- Function: one finger presses this lever to unlock a toggle clamp. Until then, it is the surface on which the toggle rests.
- Datum: its pin, 3.5 mm in diameter. "Behind" means toward the floor of the handle that houses it; "above" means toward the jaws.
- Housing: 8.07 mm wide inside up to 17 mm above the pin, then narrowing to 6 mm at 25 mm above. Its floor is 6.8 mm behind the pin, 3.9 mm at 25 mm above, and 7.1 mm at 43 mm below. From 24 mm below the pin to the housing's end, its sides reach no further forward than 4 mm behind the pin.
- The toggle link's hump rests on the lever 11 mm above the pin and 3 mm behind it, with 110 N. Its edge is 2.8 mm wide.
- To unlock, the lever must turn the link by at least 11° about a pin 34.5 mm above. Finger force should stay within 80 N.
- Damp and dust; 100,000 a year.

Low load and little room point to thin sheet: a small channel pressed from 1.21 mm C45, hardened so that the hump doesn't dent it, and nickel-plated against the damp. At 7.8 mm wide it nests in the housing with 0.27 mm of side play, and its two walls give the pin a wide bearing in 3.7 mm holes.

The tail runs nearly 49 mm below the pin. Pressed at about 46 mm, against a hump at 11 mm, it gives about four to one at the start, when the toggle is hardest to move. As the lever turns, the contact rolls toward the nose, which trades force for lift. I expect the finger force to stay within 80 N only while the pivots are well oiled; otherwise it will be exceeded.

The nose reaches nearly 26 mm above the pin. It tapers to follow the narrowing housing, and its tip rests there when locked. Its floor is flat across the hump's edge. The tail's walls splay by up to 20° into a spoon for the fingertip, and its back stands clear of the housing's floor to leave room for the stroke.

CAD program (CadQuery, mm):

```python
"""Release lever. A gutter that splays to a spoon and nests in the handle. Its floor is flat under the link's hump.

The pin's axis is at E, not at the origin. +Y points above, and -X behind."""

from math import asin, atan2, cos, degrees, dist, radians, sin
import cadquery as cq


def polar(origin, radius, angle):
    return origin[0] + radius * cos(radians(angle)), origin[1] + radius * sin(radians(angle))


def bearing(a, b):
    return degrees(atan2(b[1] - a[1], b[0] - a[0]))


E = (-21, 33)                       # the pin's axis
SMALL_PIVOT = (3.5, 2.7)
EYE_PLAY = 0.2
SMALL_EYE = SMALL_PIVOT[0] + EYE_PLAY
LEVER_T = 1.21
LEVER_W = 7.8
LEVER_SIDE = [(-28, -15.7, 0), (-19, -13.7, 2), (-45.6, -4, 30), (5.5, 18, -25), (*E, 4), (-25, 50, 4), (-23.6, 58, 0.6), (-28, 58.6, 0)]
LEVER_NOSE = [(50, 4.4), (59, 2.25)]                # y and half width: it tapers as the handle does
LEVER_ROWS = [(x, y, LEVER_W, radius, splay) for x, y, radius, splay in [
    (-19.1, -17, 3.5, 20), (-21.2, -7, 3.5, 18), (-23.1, 3, 3.5, 6), (-24.3, 13, 3.5, 0), (-25, 23, 3, 0), (-25.4, 33, 2.5, 0), (-25.25, 43, 2.5, 0), (-24.6, 53, 2.5, 0), (-24.1, 63, 2.5, 0)]]


def outline(plane, circles, inset=0):
    """A closed wire on the workplane: arcs of the circles and the tangents between them."""
    circles = [((x, y), r - inset) for x, y, r in circles]
    pairs = list(zip(circles, circles[1:] + circles[:1]))
    ways = [bearing(a, b) - degrees(asin((rb - ra) / dist(a, b))) for (a, ra), (b, rb) in pairs]
    rim = plane.moveTo(*polar(*circles[0], ways[-1] - 90))
    for ((a, ra), (b, rb)), before, way in zip(pairs, ways[-1:] + ways, ways):
        if ra:
            turn = (way - before + 180) % 360 - 180
            rim = rim.threePointArc(polar(a, ra, before - 90 + turn / 2), polar(a, ra, way - 90))
        rim = rim.lineTo(*polar(b, rb, way - 90))
    return rim.close()


def gutter(rows, inset=0):
    """A form with a rounded back that is open toward +X, or what lies inset inside it."""
    sections = []
    for x, y, width, radius, splay in rows:
        near = (x + radius, width / 2 - radius)
        far = polar(near, 25, splay)
        circles = [(u, side * z, radius) for (u, z), side in ((near, -1), (far, -1), (far, 1), (near, 1))]
        sections.append(outline(cq.Workplane("XZ", origin=(0, y, 0)), circles, inset).val())
    return cq.Workplane(obj=cq.Solid.makeLoft(sections))


side = outline(cq.Workplane("XY"), LEVER_SIDE).extrude(15, both=True)
nose = (
    cq.Workplane("YZ")
    .polyline([*LEVER_NOSE, (LEVER_NOSE[1][0], LEVER_W)])
    .close()
    .extrude(-50)
    .mirror("XY", union=True)
)
eye = cq.Workplane("XY").moveTo(*E).circle(SMALL_EYE / 2).extrude(15, both=True)

lever = (
    gutter(LEVER_ROWS)
    .cut(gutter(LEVER_ROWS, LEVER_T))
    .intersect(side)
    .cut(nose)
    .cut(eye)
)

result = lever
```
